Two belt drives in a sampling robot each have an idler pulley on an M5 screw. A spacer keeps the pulley off its mounting face. Yearly need: 400.

- The pulley's middle plane is 14 mm from the mounting face.
- Its fixed inner hub is 8 mm across and ends 5 mm from that plane, on the spacer's side.
- The turning part, 16.4 mm across, ends 4.25 mm from the plane and must not be touched.
- The belt pulls the pulley sideways with 80 N.
- The screw clamps hub and spacer with about 3 kN.
- The mounting face is thin metal, so the clamp load should be spread.

Between mounting face and hub there are 14 - 5 = 9 mm, so that is the length. The bore is 5.2 mm for the M5 screw.

The end at the hub is 7.6 mm across, smaller than the hub, so it can't rub on the turning part 0.75 mm away. At 3 kN its ring of 24 mm² carries 124 MPa, which 6061-T6 stands and a soft plastic wouldn't.

The foot widens to 12 mm, with a cone between. It spreads the clamp load over 81 mm². The belt's tilting moment is 80 x 14 = 1,120 N mm. About 650 N of clamping keeps the foot from lifting, well below 3 kN.

Every surface is round about one axis, so it is turned and parted from bar. A small chamfer finishes the foot.

The model, in FreeCAD:

```python
"""Idler spacer."""

import FreeCAD as App
import Part
from FreeCAD import Vector

IDLER_SPACER = 9


def turned(profile):
    """Revolves a profile of (radius, z) about z."""
    points = [Vector(radius, 0, z) for radius, z in profile]
    face = Part.Face(Part.makePolygon(points + points[:1]))
    return face.revolve(Vector(0, 0, 0), Vector(0, 0, 1), 360)


def make_idler_spacer():
    return turned([(2.6, 0), (5.7, 0), (6, 0.3), (6, IDLER_SPACER - 3), (3.8, IDLER_SPACER - 0.8), (3.8, IDLER_SPACER), (2.6, IDLER_SPACER)])


result = make_idler_spacer()
Part.show(result)
```
